- This rail is the right-hand spine of a spraying drone's frame, between the front and rear corners.
- Datum: the rail's middle; y forward along it, z up, x outward.
- Corners: forks 30.3 mm wide. Their seats are 490 mm apart along the rail and lean 27.2° from square, tops forward, parallel to each other. M6 bolts cross 17 and 42 mm from each end.
- Top face, z 22.5: load cells on M4 screws at y -169, -131, -24 and 14.
- Underside, z -22.5: M5 screws at y -168, -142 and 59.5.
- Outer face, M5, at (y, z): (-85.4, 3.9), (-70.3, -3.9), (70.3, 3.9), (85.4, -3.9).
- Inner face, M5: (146.7, 10.5), (140.2, -10.5).
- Two cable bundles, the larger about 12 mm thick, run through it.
- Loads in a pull-up: up to 185 N m at the ends from the arms, 180 N down at each load cell, 100 N at the inner screws.
- 20,000 a year.

Everything bolts to flat faces and cables run inside, so this is a box section: 30 x 45 x 3 mm in 6061-T6, sawn, drilled in a jig and anodised.

The end moments and the loads between them add up to about 220 N m. With a nut's hole in the top wall the section modulus is about 4,100 mm³, so the stress is 54 MPa, far below the alloy's yield.

The ends are sawn at 27.2° and so lie flat on the corners. A bolt drawn tight across a hollow section would pull its walls in. The end holes are therefore 9.1 mm, wide enough for a spacer sleeve round each M6 bolt.

A 3 mm wall is too thin for a good thread, and no spanner reaches inside. The other holes are sized for flush rivet nuts: 7 mm for M5 and 6 mm for M4. The room inside, 24 x 39 mm, lets the cables pass beside them.

The part in OpenSCAD (millimetres):

```openscad
// Right rail.

$fn = 96;

SPACER_SEAT = 9.1;
CANT = 10;
SWEEP = 40;
FOLD = 128;
REAR_BEAM = [-286, 367];
FRONT_BEAM = [228, 504];
RAIL_W = 30;
RAIL_H = 45;
RAIL_R = 3.5;
RAIL_WALL = 3;
RAIL_SEAT = 23.4;
RAIL_BOLTS = [17, 42];
TIE_Y = 59.5;
CELL_NUT_D = 6;
RIVET_NUT_D = 7;
PIN_AT = [12, 38];
CATCH_X = 136;
CATCH_W = 14;
POST_SCREW = 8.5;
REAR_BRACKET_SCREWS = [[0, -168], [0, -142]];
CELL_Y = [-150, -5];
CELL_SCREWS = [[0, -19], [0, 19]];
GUIDE_Y = 108;
GUIDE_SCREW = 11;

SIDES = [1, -1];

// the rail runs between its seats on the two canted beams, as [y, z]
rail_run = FRONT_BEAM - REAR_BEAM - 2 * RAIL_SEAT * [cos(CANT), -sin(CANT)];
RAIL_L = norm(rail_run);
RAIL_RISE = atan2(rail_run[1], rail_run[0]);
RAIL_MITRE = RAIL_RISE + CANT;
deck_y = (REAR_BEAM[0] + FRONT_BEAM[0]) / 2;

// how far the catch of the folded tube lies from the beam
folded_catch_y = PIN_AT[1] * cos(SWEEP) - PIN_AT[0] * sin(SWEEP)
    + (CATCH_X + 2 * CATCH_W - PIN_AT[0]) * sin(FOLD - SWEEP)
    - PIN_AT[1] * cos(FOLD - SWEEP);

// clip posts and battery guide, along the rail from its middle
post_y = RAIL_L / 2 - (folded_catch_y - RAIL_SEAT) / cos(RAIL_MITRE);
guide_y = (GUIDE_Y - deck_y) / cos(RAIL_RISE);

RAIL_HOLES = [for (s = SIDES, y = RAIL_BOLTS) [s * (RAIL_L / 2 - y), 0]];
RIVET_NUTS = concat(REAR_BRACKET_SCREWS, [[0, TIE_Y]]);

// The rivet nuts in the side walls, as [y, z]: clip posts outside, the battery guide inside.
post_screws = [for (end = SIDES, s = SIDES)
    [end * post_y + s * POST_SCREW * cos(RAIL_MITRE), -s * POST_SCREW * sin(RAIL_MITRE)]];
guide_screws = [for (s = SIDES)
    [guide_y + s * GUIDE_SCREW * sin(RAIL_RISE), s * GUIDE_SCREW * cos(RAIL_RISE)]];

module oblong(w, h, r) {
    offset(r = r) square([w - 2 * r, h - 2 * r], center = true);
}

module holes(d, places, z0, z1) {
    for (p = places)
        translate([p[0], p[1], min(z0, z1)])
            cylinder(d = d, h = abs(z1 - z0));
}

// Lays x along the rail, y upward and z across it.
module across() {
    rotate([90, 0, 90]) children();
}

module tube() {
    rotate([90, 0, 0])
        linear_extrude(2 * RAIL_L, center = true)
            difference() {
                oblong(RAIL_W, RAIL_H, RAIL_R);
                oblong(RAIL_W - 2 * RAIL_WALL, RAIL_H - 2 * RAIL_WALL, RAIL_R - RAIL_WALL);
            }
}

// The length between the two parallel mitres.
module mitred() {
    lean = RAIL_H * tan(RAIL_MITRE);
    across()
        linear_extrude(2 * RAIL_W, center = true)
            polygon([
                [-RAIL_L / 2 - lean, -RAIL_H],
                [RAIL_L / 2 - lean, -RAIL_H],
                [RAIL_L / 2 + lean, RAIL_H],
                [-RAIL_L / 2 + lean, RAIL_H]
            ]);
}

difference() {
    intersection() {
        tube();
        mitred();
    }
    across() holes(SPACER_SEAT, RAIL_HOLES, -RAIL_W, RAIL_W);
    holes(RIVET_NUT_D, RIVET_NUTS, 0, -RAIL_H);
    holes(CELL_NUT_D, [for (at = CELL_Y, p = CELL_SCREWS) p + [0, at]], 0, RAIL_H);
    across() {
        holes(RIVET_NUT_D, post_screws, 0, RAIL_W);
        holes(RIVET_NUT_D, guide_screws, 0, -RAIL_W);
    }
}
```
